In a servo's gear train, this compound gear takes drive from a small pinion and passes it to the output wheel; both turn on one axis, 5.8 mm from the fixed 1.2 mm pin on which this gear runs in grease. Heights are from its lower face, which rests on the gear below. The driving pinion has 15 teeth of module 0.2, shift +0.55, up to 1.45 mm; the wheel below those teeth ends at -0.25 mm. The output wheel has 35 teeth of module 0.25, shift -0.3, from 1.65 to 4.85 mm, and takes 144 N at stall. A ceiling lies at 5.1 mm, and the side walls are 4.8 mm from the pin's axis. Centres may be 0.05 mm too close. The yearly need is 50,000, and the shop can't hob below module 0.3.

The 144 N on the small end decides the material: case-hardened steel. The teeth are too fine for the shop's hob, so wheel and pinion are moulded as one from steel powder. That also removes a joint between them. The bore is reamed before hardening and then ground to run with 0.02 mm of play.

The wheel has 43 teeth, as 5.8 mm centres at module 0.2 hold 58 with the driver's 15. Its 8.78 mm tip circle clears the side walls by 0.4 mm. Its face is 1.4 mm, which leaves 0.25 mm to the output wheel above.

The pinion has 11 teeth. Half a module of shift keeps their working flanks from undercut and leaves 0.54 mm of rim over the bore, about nine tenths of a tooth's height. The basic rack's dedendum is 1.4 modules, for clearance at the closest centres. The total length of 4.9 mm covers the output wheel's whole face and leaves 0.2 mm under the ceiling.

CAD program (CadQuery, mm):

```python
"""Third gear."""

import math
import cadquery as cq

FLAT_TOP = 22.3
PANEL_DEPTH = 0.25
WALL = 0.8
CEILING = FLAT_TOP - PANEL_DEPTH - WALL


class Gear:
    """Involute teeth of 20 degrees; topped is what the tips are shortened by, and fillet and dedendum are the basic rack's, all in modules."""

    def __init__(self, module, teeth, shift, topped=0.0, pressure_angle=20.0, backlash=0.02, fillet=0.38, dedendum=1.25):
        self.module = module
        self.teeth = teeth
        self.shift = shift
        self.topped = topped
        self.pressure_angle = pressure_angle
        self.backlash = backlash
        self.fillet = fillet
        self.dedendum = dedendum

    @property
    def pitch_d(self):
        return self.module * self.teeth

    @property
    def tip_d(self):
        return round(self.pitch_d + 2 * self.module * (1 + self.shift - self.topped), 2)

    @property
    def root_d(self):
        return self.pitch_d + 2 * self.module * (self.shift - self.dedendum)


DEEP_ROOT = 1.4  # the pinions' dedendum, as in ISO 53 profile D: the wheels' tips clear their fillets at the closest centres
THIRD_WHEEL = Gear(0.2, 43, -0.55)
THIRD_PINION = Gear(0.25, 11, 0.5, 0.06, dedendum=DEEP_ROOT)
THIRD_W = 1.4
OUTPUT_W = 3.2
WHEEL_GAP, END_PLAY = 0.25, 0.2
OUTPUT_Z = CEILING - WHEEL_GAP - OUTPUT_W
THIRD_Z = OUTPUT_Z - WHEEL_GAP - THIRD_W
THIRD_L = CEILING - END_PLAY - THIRD_Z
PIN_D = 1.2
RUNNING_PLAY = 0.02


def polar(r, angle):
    return r * math.cos(angle), r * math.sin(angle)


def teeth_plan(gear):
    """A gear's outline with a tooth on +x: involute flanks, and the root fillets that the basic rack's round tip leaves."""
    alpha, step = math.radians(gear.pressure_angle), 2 * math.pi / gear.teeth
    pitch_r, root_r, tip_r, fillet_r = gear.pitch_d / 2, gear.root_d / 2, gear.tip_d / 2, gear.fillet * gear.module
    thickness = gear.module * (math.pi / 2 + 2 * gear.shift * math.tan(alpha)) - gear.backlash
    involute = lambda angle: math.tan(angle) - angle
    half = lambda r: thickness / (2 * pitch_r) + involute(alpha) - involute(math.acos(pitch_r * math.cos(alpha) / r))
    centre_up = root_r + fillet_r - pitch_r
    centre_along = thickness / 2 - centre_up * math.tan(alpha) + fillet_r / math.cos(alpha)

    def on_fillet(slope):
        along, up = centre_along - fillet_r * math.cos(slope), centre_up - fillet_r * math.sin(slope)
        lead = up / math.tan(slope)
        return math.hypot(lead, pitch_r + up), (along - lead) / pitch_r + math.atan2(lead, pitch_r + up)

    root = [on_fillet(math.radians(slope)) for slope in (90, 60, 40, 28, gear.pressure_angle)]
    form_r = root[-1][0]
    flank = [root[-1], *[(r, half(r)) for r in (form_r + (tip_r - form_r) * f for f in (0.12, 0.35, 0.65, 1))]]
    outline = cq.Workplane("XY").moveTo(*polar(root_r, -root[0][1]))
    for k in range(gear.teeth):
        middle = k * step
        outline = (
            outline
            .spline([polar(r, middle - angle) for r, angle in root[1:]], includeCurrent=True)
            .spline([polar(r, middle - angle) for r, angle in flank[1:]], includeCurrent=True)
            .threePointArc(polar(tip_r, middle), polar(tip_r, middle + half(tip_r)))
            .spline([polar(r, middle + angle) for r, angle in flank[-2::-1]], includeCurrent=True)
            .spline([polar(r, middle + angle) for r, angle in root[-2::-1]], includeCurrent=True)
            .threePointArc(polar(root_r, middle + step / 2), polar(root_r, middle + step - root[0][1]))
        )
    return outline.close()


PIN_BORE = PIN_D + RUNNING_PLAY
bore = PIN_BORE
wheel = THIRD_WHEEL
width = THIRD_W
pinion = THIRD_PINION
length = THIRD_L

gear = (
    teeth_plan(wheel).extrude(width)
    .union(teeth_plan(pinion).extrude(length))
    .faces(">Z").workplane(origin=(0, 0, 0)).hole(bore)
)

result = gear
```
